We need 8,000 seals a year to stop air at up to 8 bar, from either side in turn, from crossing the fixed divider of a rotary air drive. Taking the shaft's axis and the chamber's middle as datum, the divider spans radius 10.8 to 16 mm and 26.0 mm of length here, with a groove 1.5 mm wide all round a web that spans radius 11.8 to 15 mm and is 22 mm long. The seal must close against a greased 17 mm hub that swings 90°, a still 36 mm bore that widens by 0.3 mm in radius over the 3 mm either side of the middle, and still end walls at ±13.3 mm with 1.5 mm corner radii, while staying clear of air holes whose edges begin 12° either side of its centre line.

Pressure comes from both sides, so the seal has a lip facing each way at the hub and another pair at the bore. Air gets under the lip on its own side and presses it on, so little preload is needed and the hub turns easily.

- TPU is moulded round the divider's web. The groove holds it by form, without relying on a bond.
- A 2.6 mm stem forks into lips 6.4 mm apart over their tips, 0.8 mm thick at the root and 0.6 at the tip. The hub bends them by 0.3 mm, the bore by 0.2.
- At the bore the lips end about 10° from the centre line, short of the air holes.
- The end walls stand still, so a plain bead is enough there: 1.6 mm wide at its base, 1.0 at its top, squeezed by 0.3 mm.
- A 0.3 mm crown fills the widened middle of the bore.

CAD program (CadQuery, mm):

```python
"""Divider seal. Polyurethane frame, moulded round the divider's web and drawn free: two lips on the hub, two in the bore, a bead on each end wall."""

from math import hypot, radians, sqrt, tan
import cadquery as cq

BORE_D, CHAMBER_L, HUB_D = 36, 26.6, 17
MOUTH_LEAD, CORNER_R = (0.3, 3), 1.5                # lead-in of each half and the chamber's corner; the seals follow both
END_PLAY = 0.3                                      # at each end of the divider
DIVIDER_DRAFT = 0.8
LIP_W, LIP_ROOT = 0.6, 0.8                          # thickness at tip and root
BORE_BEND, LIP_BEND = 0.2, 0.3                      # how far the bore bends a lip, and how far end walls and hub do
WING_R = 16                                         # air passes outside the wings
BAY_R, BAY_W = 10.8, 9.4                            # room for the lips on the hub
WEB_W, WEB_L, WEB_GROOVE_W = 3.2, 22, 1.5           # the divider's seal is moulded round this web
FRAME_W, FRAME_FROM, FRAME_TO, FRAME_LIPS_T = 2.6, 9.4, 17.2, 6.4
BEAD_W, BEAD_TOP = 1.6, 1.0                         # the frame's bead on each end wall, which stands still
WALL_Z = CHAMBER_L / 2


def slope(angle):
    return tan(radians(angle))


def seal_outline(tip, end, corner):
    """The chamber's section for a seal, from the axis out to tip and along it to both ends, with a crown that fills the lead-ins."""
    rise, run = MOUTH_LEAD
    return (
        cq.Workplane("XZ")
        .polyline([(0, -end), (tip, -end), (tip, -run), (tip + rise, 0), (tip, run), (tip, end), (0, end)])
        .close()
        .extrude(FRAME_LIPS_T, both=True)
        .faces(">Z or <Z").edges(">X")
        .fillet(corner)
    )


def lip_tip(lips_t):
    """How far out two lips reach that stand lips_t apart in the bore."""
    return sqrt((BORE_D / 2 + BORE_BEND) ** 2 - (lips_t / 2) ** 2)


def divider_body():
    """The divider from the bay to the outside of its wings, with the web that carries the seal."""
    half_l, middle = WALL_Z - END_PLAY, (BAY_R + WING_R) / 2
    lean = half_l * slope(DIVIDER_DRAFT)
    wings = (
        cq.Workplane("XZ")
        .polyline([(0, -half_l), (WING_R - lean, -half_l), (WING_R, 0), (WING_R - lean, half_l), (0, half_l)])
        .close()
        .revolve(360, (0, 0, 0), (0, 1, 0))
    )
    # the bay for the lips on the hub ends at this block
    block = (
        cq.Workplane("XZ")
        .polyline([(BAY_R, 0), (BAY_R + lean, -half_l), (BORE_D, -half_l), (BORE_D, half_l), (BAY_R + lean, half_l)])
        .close()
        .extrude(BAY_W / 2, both=True)
    )
    # groove that keys the seal, all round the web
    y = WEB_GROOVE_W / 2
    groove = (
        cq.Workplane("YZ")
        .polyline([(y, 0), (y + lean, half_l), (-y - lean, half_l), (-y, 0), (-y - lean, -half_l), (y + lean, -half_l)])
        .close()
        .extrude(BORE_D, both=True)
    )
    x, web_end = WEB_W / 2, WEB_L / 2
    x_end = x - web_end * slope(DIVIDER_DRAFT)
    web = (
        cq.Workplane("XZ", origin=(middle, 0, 0))
        .polyline([(x, 0), (x_end, web_end), (-x_end, web_end), (-x, 0), (-x_end, -web_end), (x_end, -web_end)])
        .close()
        .extrude(BAY_W / 2, both=True)
    )
    return wings.intersect(block).cut(groove.cut(web))


def frame_section(bore_tip):
    """Corners of the divider's seal across the axis: a stem that forks into two lips at each end."""
    stem, y = FRAME_W / 2, FRAME_LIPS_T / 2
    hub_tip, crown = sqrt((HUB_D / 2 - LIP_BEND) ** 2 - y**2), bore_tip + MOUTH_LEAD[0]
    hub_root, bore_root = (fork + (tip - fork) * stem / y for fork, tip in ((FRAME_FROM, hub_tip), (FRAME_TO, crown)))
    across = hypot(1, (FRAME_FROM - hub_tip) / y)
    side = [(hub_tip, y), (hub_tip + LIP_W * across, y), (hub_root + LIP_ROOT * across, stem),
            (bore_root - LIP_ROOT, stem), (bore_tip - LIP_W, y), (crown, y)]
    return [(FRAME_FROM, 0), *[(x, -y) for x, y in side], (FRAME_TO, 0), *reversed(side)]


end, half_l, bore_tip = WALL_Z + LIP_BEND, WALL_Z - END_PLAY, lip_tip(FRAME_LIPS_T)
seal = (
    cq.Workplane("XY")
    .polyline(frame_section(bore_tip))
    .close()
    .extrude(CHAMBER_L, both=True)
    .intersect(seal_outline(bore_tip, end, CORNER_R + BORE_BEND))
)
# between the forks the ends are cut back to a bead
for side in (1, -1):
    for top in (1, -1):
        relief = (
            cq.Workplane("YZ", origin=(FRAME_FROM + LIP_ROOT, 0, 0))
            .polyline([(side * BEAD_TOP / 2, top * end), (side * BEAD_W / 2, top * half_l),
                       (side * FRAME_W, top * half_l), (side * FRAME_W, top * end)])
            .close()
            .extrude(FRAME_TO - FRAME_FROM - 2 * LIP_ROOT)
        )
        seal = seal.cut(relief)

result = seal.cut(divider_body())
```
